The encoder at the back of a motor needs a cover that also carries its cable socket.

Datum is the plane the cover seats on. A 73.9 mm spigot stands 2.7 mm above it. The seat is a step 77 mm across; outside it the motor's rear face lies 0.8 mm lower, and a 1 mm rubber gasket, cut to the cover's foot, is squeezed into that gap. Four M4 screws are at (23, 37.5) and its quarter turns. Inside, the encoder is 48 mm across, plus a plug that reaches 33 mm from the axis, and stands 31 mm high with its screw, and a 4 mm cable makes one loose turn above it, up to 42 mm. The socket faces down, centred 21 mm above the seat: a 40 mm square flange on four M3 screws in a 30 mm square, with a 26 mm round back and solder cups reaching 8 mm in. A 1 mm rubber gasket lies under the flange. There is 76 mm of room behind the seat.

Trailers are hosed out, so IP65. 4,000 a year.

At 4,000 a year an A380 die casting gives cup, foot and socket boss in one piece, with a single slide for the boss's passage. Only the foot, the boss face and the mouth are machined, and the holes drilled or tapped.

The cup is 79.5 mm across and 49.2 mm high. Its inner roof is at 45 mm, 3 mm above the cable's loop. The mouth is sized to 74 mm over the spigot. A thin cross-shaped foot, 3 mm thick, reaches out to the four M4 screws.

The boss is 42 mm wide and its face stands 56 mm from the axis, so the socket's back and cups end in the passage, clear of the encoder. The passage is itself a cross, which leaves metal in the four corners for the M3 threads. A scallop in the boss's side makes room for the nearest foot screw. Fins and a flat pad stand on each of the three other sides, and one more fin beside the boss.

The model, in FreeCAD:

```python
"""Encoder cap."""

from math import cos, radians, sin, sqrt, tan

import FreeCAD as App
import Part
from FreeCAD import Vector

LENGTH = 213
FLANGE, HOUSING_LENGTH, REAR_RIM = 14, 136, 13
REAR_JOINT = FLANGE + HOUSING_LENGTH
REAR_FACE = REAR_JOINT + REAR_RIM
STOCK = 0.4
LEAD_IN, ROOT_RADIUS = 0.5, 0.6
PITCH = {3: 0.5, 4: 0.7, 5: 0.8, 6: 1, 8: 1.25}
CLEAR = {3: 3.4, 4: 4.5, 5: 5.5, 6: 6.6, 8: 9}
DRILL_POINT = 140
GASKET_SEATED = 0.8
CAP_SPIGOT = 74
CAP_SPIGOT_HEIGHT = 3.5
CAP_AT = REAR_FACE + GASKET_SEATED
CAP_HEIGHT = LENGTH - CAP_AT
CAP, CAP_DRAFT, CAP_RIM, CAP_DISH, CAP_ROOF = 79.5, 0.7, 35, 1, 3
CAP_MOUTH = CAP_SPIGOT_HEIGHT
FOOT, FOOT_REACH, FOOT_ARM, FOOT_NOTCH = 3, 42.7, 28.5, 32
CAP_SCREW = (23, 37.5)  # the heads stand 0.7 clear of the cup and of the boss
FINS, FIN, FIN_TIP, FIN_TOP, FIN_PAD = (14.2, 20.4, 26.6), 1.4, 41.5, 38.5, 17
BOSS_THREAD, BOSS_DRILL, BOSS_PASSAGE = 7, 8.5, (17, 12, 13.8, 1.8)
CAP_BOSS, CAP_BOSS_FACE, CAP_BOSS_TOP, CAP_SOCKET, SCREW_RELIEF = 42, 56, 41.5, 21, 8.4
CAP_BLEND, BOSS_EDGE, FIN_EDGE = 0.5, 0.9, 0.5
SOCKET_SCREWS = 30

ORIGIN, AXIS = Vector(0, 0, 0), Vector(0, 0, 1)


def turned(point, angle):
    c, s = cos(radians(angle)), sin(radians(angle))
    return (point[0] * c - point[1] * s, point[0] * s + point[1] * c, *point[2:])


def pinwheel(point):
    return [turned(point, 90 * k) for k in range(4)]


def lean(depth, angle):
    return depth * tan(radians(angle))


def shifted(x, y, z):
    return App.Placement(Vector(x, y, z), App.Rotation())


def outline(corners, plane, inset=0):
    """A wire through corners (x, y) or (x, y, radius), moved inwards by inset if they run anticlockwise."""
    points = [Vector(c[0], c[1], 0) for c in corners]
    rounds = []
    for before, corner, after, c in zip(points[-1:] + points, points, points[1:] + points[:1], corners):
        u, v = (before - corner).normalize(), (after - corner).normalize()
        half, bisector = u.getAngle(v) / 2, (u + v).normalize()
        step = inset if v.cross(u).z > 0 else -inset
        corner = corner + bisector * (step / sin(half))
        radius = c[2] - step if len(c) > 2 else 0
        start = corner + u * (radius / tan(half))
        middle = corner + bisector * (radius * (1 / sin(half) - 1))
        end = corner + v * (radius / tan(half))
        rounds.append((radius, plane.multVec(start), plane.multVec(middle), plane.multVec(end)))
    edges = []
    for (radius, start, middle, end), (_, onward, _, _) in zip(rounds, rounds[1:] + rounds[:1]):
        if radius:
            edges.append(Part.Arc(start, middle, end).toShape())
        if (onward - end).Length > 1e-6:
            edges.append(Part.LineSegment(end, onward).toShape())
    return Part.Wire(edges)


def tapered(corners, plane, height, angle):
    """A drafted block that narrows from the plane on."""
    far = plane * shifted(0, 0, height)
    return Part.makeLoft([outline(corners, plane), outline(corners, far, lean(abs(height), angle))], True, True)


def half_section(corners):
    """Corners (radius, z) of a turned shape."""
    return Part.Face(outline(corners, App.Placement(ORIGIN, App.Rotation(Vector(1, 0, 0), 90))))


def cross(reach, arm, notch, radius):
    quarter = [(reach, arm, radius), (notch, arm, 1), (arm, notch, 1), (arm, reach, radius)]
    return [turned(p, 90 * k) for k in range(4) for p in quarter]


def blind_thread(size, thread, drill):
    """What a tapped blind hole takes away, from z = 0 down."""
    core = (size - PITCH[size]) / 2
    profile = half_section([(0, 0), (size / 2, 0), (size / 2, -thread), (core, -thread), (core, -drill), (0, -drill - core / tan(radians(DRILL_POINT / 2)))])
    return profile.revolve(ORIGIN, AXIS, 360)


def inside_corners(part, edges):
    """The edges where two faces of a casting meet in a sharp hollow."""
    hollows = []
    for edge in edges:
        middle = edge.valueAt((edge.FirstParameter + edge.LastParameter) / 2)
        normals = [face.normalAt(*face.Surface.parameter(middle)) for face in part.ancestorsOfType(edge, Part.Face)]
        a, b = normals[0], normals[-1]
        # beside a hollow edge there is metal, beside an outer one there is air
        if a.cross(b).Length > 0.3 and part.isInside(middle + (a - b) * 0.01, 1e-6, False):
            hollows.append(edge)
    return hollows


CAP_SCREWS = pinwheel(CAP_SCREW)
SOCKET_HOLES = pinwheel((SOCKET_SCREWS / 2, SOCKET_SCREWS / 2))


def socket_side(distance, along):
    """A plane that faces the way the sockets point; its y runs along the motor's axis."""
    return App.Placement(Vector(0, -distance, along), App.Rotation(Vector(1, 0, 0), 90))


def cap_room():
    """The inside of the cup, as cast."""
    mouth, roof = CAP_SPIGOT / 2 - STOCK, CAP_HEIGHT - CAP_DISH - CAP_ROOF
    return [(0, -STOCK), (mouth, -STOCK), (mouth - lean(roof, 1.5), roof, 2), (0, roof)]


def boss_passage():
    """The slide hollows the boss out between its four screws."""
    return tapered(cross(*BOSS_PASSAGE), socket_side(CAP_BOSS_FACE + 2, CAP_SOCKET), -CAP_BOSS_FACE / 2 - 2, 1.5)


def cap_boss():
    """The socket's boss, with a scallop for the screw beside it."""
    root, (x, y), relief = lean(FIN_TOP, CAP_DRAFT), CAP_SCREWS[2], SCREW_RELIEF / 2
    side, face, back = CAP_BOSS / 2 + root / 2, -CAP_BOSS_FACE - STOCK - root, -CAP_BOSS_FACE / 2
    plan = [(side, face, 1.8), (side, back), (x + relief, back), (x + relief, y - relief / 2, relief), (-side, y - 1.2 * relief, 2), (-side, face, 1.8)]
    boss = tapered(plan, shifted(0, 0, -STOCK), CAP_BOSS_TOP + STOCK, CAP_DRAFT)
    top = max(boss.Faces, key=lambda f: f.CenterOfMass.z)
    return boss.makeFillet(BOSS_EDGE, [e for e in top.Edges if e.CenterOfMass.y < back - 1])


def cap_fin(at, width):
    root = 2 * lean(FIN_TOP, CAP_DRAFT)
    half, tip = (width + root) / 2, FIN_TIP + root / 2
    heel = tip - (FIN_TIP - sqrt(CAP_RIM**2 + 100 - at**2) + 3)
    plan = [(at - half, heel, 1.1), (at + half, heel, 1.1), (at + half, tip, 1.1), (at - half, tip, 1.1)]
    fin = tapered(plan, shifted(0, 0, FOOT - 1), FIN_TOP - FOOT + 1, CAP_DRAFT)
    top = max(fin.Faces, key=lambda f: f.CenterOfMass.z)
    return fin.makeFillet(FIN_EDGE, top.Edges)


def cap_casting():
    top = CAP / 2 - lean(CAP_HEIGHT - FOOT, CAP_DRAFT)
    fins = [(at, FIN) for at in (*FINS, *(-at for at in FINS)) if at < CAP_SCREW[0] - SCREW_RELIEF / 2 - 1] + [(0, FIN_PAD)]
    foot = tapered(cross(FOOT_REACH, FOOT_ARM, FOOT_NOTCH, 1.5), shifted(0, 0, -STOCK), FOOT + STOCK, 2.5)
    cup = half_section([(0, FOOT), (CAP / 2, FOOT), (top, CAP_HEIGHT, 1.2), (CAP_RIM, CAP_HEIGHT, 0.5), (CAP_RIM - CAP_DISH, CAP_HEIGHT - CAP_DISH, 1), (0, CAP_HEIGHT - CAP_DISH)]).revolve(ORIGIN, AXIS, 360)
    ribs = [cap_fin(at, width).rotated(ORIGIN, AXIS, 90 * side) for side in range(4) for at, width in fins if side != 2 or abs(at) > CAP_BOSS / 2 + 1]
    cap = foot.multiFuse([cup, *ribs, cap_boss()]).removeSplitter().Solids[0]

    upright = [e for e in cap.Edges if e.BoundBox.ZLength > FIN_TOP / 2]
    cap = cap.makeFillet(ROOT_RADIUS, inside_corners(cap, upright)).Solids[0]
    on_foot = [e for e in cap.Edges if e.BoundBox.ZMin > FOOT - 0.1 and e.BoundBox.ZMax < FOOT + 0.1]
    cap = cap.makeFillet(CAP_BLEND, inside_corners(cap, on_foot)).Solids[0]

    cap = cap.cut(half_section(cap_room()).revolve(ORIGIN, AXIS, 360))
    return cap.cut(boss_passage())


cap = cap_casting().common(Part.makeBox(200, 200, 100, Vector(-100, -CAP_BOSS_FACE, 0)))
cap = cap.cut(half_section([(0, 0), (CAP_SPIGOT / 2 + LEAD_IN, 0), (CAP_SPIGOT / 2, LEAD_IN), (CAP_SPIGOT / 2, CAP_MOUTH), (0, CAP_MOUTH)]).revolve(ORIGIN, AXIS, 360))
for x, y in CAP_SCREWS:
    cap = cap.cut(Part.makeCylinder(CLEAR[4] / 2, FOOT + 2, Vector(x, y, -1)))
thread = blind_thread(3, BOSS_THREAD, BOSS_DRILL)
for x, y in SOCKET_HOLES:
    cap = cap.cut(thread.transformed((socket_side(CAP_BOSS_FACE, CAP_SOCKET) * shifted(x, y, 0)).toMatrix()))

result = cap.removeSplitter()
Part.show(result)
```
